A load guard is bolted down on a hollow deck rail, and the rail must not be crushed when the bolt is tightened. Please design what goes inside.

The rail is 80 mm high and 40 mm wide outside, with 4 mm walls. An M12 bolt comes from above through a 13.5 mm hole in the top wall, and its flange nut, 26 mm across, is tightened against the rail's underside. The bolt's axis is 13 mm from the nearer side wall's inner face. The underside may be opened up for your part, but the top wall may not.

Clamp force is 40 kN. Rain gets into the rail. Four bolts a machine make 160 a year.

A plain tube carries the clamp force from the nut straight to the top wall. It has to enter from below, so it is 76 mm long: the rail's height less the top wall. Its lower end is then flush with the underside, where the nut bears on it, and it is welded there. The nut's flange covers that weld, so the bead is ground flush before the guard is bolted on.

I take S355 tube, 20 mm outside with a 3 mm wall. The 14 mm bore gives the bolt 1 mm of air all round, and the outside stays 3 mm off the nearer side wall. Its section is 160 mm², so 40 kN makes 250 MPa, below the yield of 355 MPa. That also means the bolt must not be taken to the full preload of a 10.9 screw, about 60 kN.

Two square saw cuts make the part.

CAD program (FreeCAD, mm):

```python
"""Guard sleeve."""

import FreeCAD as App
import Part
from FreeCAD import Vector

UP = Vector(0, 0, 1)
DECK_H = 80
TUBE_WALL = 4
GUARD_SLEEVE = (20, 3)


def rod(d, start, axis, length):
    return Part.makeCylinder(d / 2, length, start, axis)


size = GUARD_SLEEVE
length = DECK_H - TUBE_WALL

outer = rod(size[0], Vector(0, 0, 0), UP, length)
bore = rod(size[0] - 2 * size[1], Vector(0, 0, 0), UP, length)

result = outer.cut(bore)
Part.show(result)
```
